- Upright carriage of a wafer robot. It runs along a track at 450 mm/s and carries the lift. Two robots a machine, 24 a year.
- Datum: x forward from the guide blocks' face, y from the carriage's middle, z from the floor.
- Behind: three guide blocks at (y 0, z 200) and (±90, 825), each with four M8 threads on 40 x 40.
- In front: a lift rail at y 0, z 265 to 1045, with M8 screws. A travel motor at (135, 285), flange 60 square, spigot 50; its shaft passes rearward to a pinion. Two shelves for the lift screw reach out to y -178.
- On top, at z 1045: a cap.
- Stop dogs behind: at (-45, 450) on one robot, (65, 550) on the other.
- Also behind: a guard over the pinion, held from the front by two M5 screws at (105, 326) and (165, 326).
- Round the front and sides: a sheet cover 1.5 thick, held by two M4 screws in each side edge, at z 450 and 980.
- Room: aisle floor at z 165; the lift's head comes down to 1065.
- Worst load: the lift driven against its upper buffer, 4,290 N upward on the cap at x 67.5.

Everything on the robot is located from this plate, so it is one flat piece rather than a welded frame.

- **Material:** 6061-T6, anodised. At 360 x 872 x 15 it weighs about 13 kg; steel would be 36 kg to start and stop on every move.
- **Width 360:** the motor's flange reaches y 165 and the shelves -178.
- **Height:** from z 168, 3 above the aisle floor, to 1040. At the brief's 1045, the cap would take 12 of the 20 under the lift's head and its screws' heads the other 8, so the head would land on them just as the lift meets its lower buffer, before the rubber could yield. Ending 5 lower leaves 5 over the screws. The cap comes down with the plate. The designers of the lift rail, the lift screw and the cover are asked to end them 5 lower too, and the upper buffer is to be 15 high instead of 20, so that the lift's upper stop stays where it is. The rail's four screws stay centred on its length: their threads in the plate are 2.5 lower, and the rail's holes must be too. At the lower buffer, the screws under the lift's nut are only 2 above the lift screw's support; the designer of the nut's lug is asked to set it 5 higher, over a buffer 25 high instead of 20, which makes that 7.
- **Thickness 15:** the cap's M8 screws enter the top edge with 3.5 of metal on each side. On the buffer, the force acts 60 before the plate's middle. Across the four counterbores at the upper guides, that averages 4,290 × 60/(304 × 15²/6) = 23 MPa, far below yield.
- **Holes:** a bore of 50 centres the motor. Threads for both dog positions let one plate serve either robot.
- **Process:** faced, drilled and tapped on the portal mill, the one of our mills that takes its length.

CAD program (OpenSCAD, mm):

```openscad
// Column. y and z are the brief's; x is the machine's, with the guide blocks' face at x -343.

$fn = 96;
HOLE_FN = 40;  // for the screw holes
eps = 0.01;

SIDES = [1, -1];
CLEARANCE = [[5, 5.5], [6, 6.6], [8, 9]];
COUNTERBORE = [[6, 11], [8, 14]];
THREAD_PITCH = [[4, 0.7], [8, 1.25]];
LEAD_IN = 0.5;

function span(middle, size) = [middle - size / 2, middle + size / 2];
function mid(ends) = (ends[0] + ends[1]) / 2;
function row(middle, pitch, count) = [for (k = [0:count - 1]) middle + pitch * (k - (count - 1) / 2)];
function corners(u, v) = [for (a = SIDES, b = SIDES) [a * u, b * v]];
function bolt_circle(diameter, count = 4, start = 45) =
    [for (k = [0:count - 1]) let (a = start + 360 * k / count) diameter / 2 * [cos(a), sin(a)]];

STEEL = 1.5;
POST = 60;
AISLE_X = span(-430, POST);
RAIL_PITCH = 80;  // for the light load every third hole has a screw; the capped holes between them are left out
GUIDE_H = 45;
GUIDE_HOLES = corners(20, 20);
PAD_X = AISLE_X[1] + 12;
TRACK_Z = [200, 825];
RACK_Z = [235, 255];
PINION_D = 60;
PINION_AT = [135, RACK_Z[1] + PINION_D / 2];
COLUMN_T = 15;
COLUMN_X = [PAD_X + GUIDE_H, PAD_X + GUIDE_H + COLUMN_T];
COLUMN_W = 360;
COLUMN_Z = [168, 1040];  // leaves 5 between the heads of the cap's screws and the lift's head
PINION_GUARD_Z = [RACK_Z[1] + 4, 335];
TRAVEL_GUIDES = [[0, TRACK_Z[0]], [-90, TRACK_Z[1]], [90, TRACK_Z[1]]];
DOGS = [[-45, 450], [65, 550]];  // wet, dry
LIFT_RAIL_Z = [265, COLUMN_Z[1]];
COLUMN_CAP_T = 12;
LIFT_MOTOR_Z = 308;
SUPPORT_Z = 385;
SHELF_T = 15;
MOTOR_SPIGOT = 50;
HIGH_BUFFER_Y = 52;

// Screws through the column, as [y, z]
COLUMN_SCREWS = [for (g = TRAVEL_GUIDES, h = GUIDE_HOLES) g + h];
COLUMN_SCREW_SEAT = 6.5;
LIFT_RAIL_SCREWS = [for (z = row(mid(LIFT_RAIL_Z), 3 * RAIL_PITCH,
    ceil((LIFT_RAIL_Z[1] - LIFT_RAIL_Z[0]) / (3 * RAIL_PITCH)))) [0, z]];
TRAVEL_MOTOR_SCREWS = [for (p = bolt_circle(70)) PINION_AT + p];
PINION_GUARD_SCREWS = [for (y = span(PINION_AT[0], 60)) [y, PINION_GUARD_Z[1] - 9]];
DOG_SCREWS = [for (at = DOGS, y = [-8, 8]) at + [y, 0]];
SHELF_SCREWS = [for (z = [LIFT_MOTOR_Z, SUPPORT_Z], y = [-171, -92]) [y, z + SHELF_T / 2]];
SHELF_SCREW_SEAT = 7;

// Screws into the edges of the column
COLUMN_CAP_SCREWS = [for (y = concat([-110], row(HIGH_BUFFER_Y, 24, 3))) [mid(COLUMN_X), y]];
COLUMN_COVER_SCREWS = [for (z = [450, 980]) [mid(COLUMN_X), z]];

function thread_depth(d, length) = length + ceil(3.5 * lookup(d, THREAD_PITCH));

module holes(d, points) {
    for (p = points)
        translate(p)
            circle(d = d, $fn = HOLE_FN);
}

module plate_profile() {
    difference() {
        translate([-COLUMN_W / 2, COLUMN_Z[0]])
            square([COLUMN_W, COLUMN_Z[1] - COLUMN_Z[0]]);

        translate(PINION_AT)
            circle(d = MOTOR_SPIGOT);

        // Clearance holes
        holes(lookup(8, CLEARANCE), COLUMN_SCREWS);
        holes(lookup(6, CLEARANCE), SHELF_SCREWS);
        holes(lookup(5, CLEARANCE), PINION_GUARD_SCREWS);

        // Threads at the major diameter
        holes(8, LIFT_RAIL_SCREWS);
        holes(5, TRAVEL_MOTOR_SCREWS);
        holes(5, DOG_SCREWS);
    }
}

// The column with its profile in y and z, and its thickness along x.
module plate() {
    translate([COLUMN_X[0], 0, 0])
        rotate([90, 0, 90])
            difference() {
                linear_extrude(height = COLUMN_T)
                    plate_profile();

                // Chamfer at the mouth of the motor's spigot hole
                translate([PINION_AT[0], PINION_AT[1], COLUMN_T - LEAD_IN - eps])
                    cylinder(r1 = MOTOR_SPIGOT / 2 - eps, r2 = MOTOR_SPIGOT / 2 + LEAD_IN + eps,
                             h = LEAD_IN + 2 * eps);

                // Counterbores
                translate([0, 0, COLUMN_SCREW_SEAT])
                    linear_extrude(height = 10)
                        holes(lookup(8, COUNTERBORE), COLUMN_SCREWS);
                translate([0, 0, SHELF_SCREW_SEAT - 10])
                    linear_extrude(height = 10)
                        holes(lookup(6, COUNTERBORE), SHELF_SCREWS);
            }
}

module cap_threads() {
    depth = thread_depth(8, 35);
    translate([0, 0, COLUMN_Z[1] + COLUMN_CAP_T - depth])
        linear_extrude(height = depth)
            holes(8, COLUMN_CAP_SCREWS);
}

module cover_threads() {
    translate([0, COLUMN_W / 2 + STEEL, 0])
        rotate([90, 0, 0])
            linear_extrude(height = thread_depth(4, 8))
                holes(4, COLUMN_COVER_SCREWS);
}

module column() {
    difference() {
        plate();
        cap_threads();
        cover_threads();
        mirror([0, 1, 0])
            cover_threads();
    }
}

column();
```
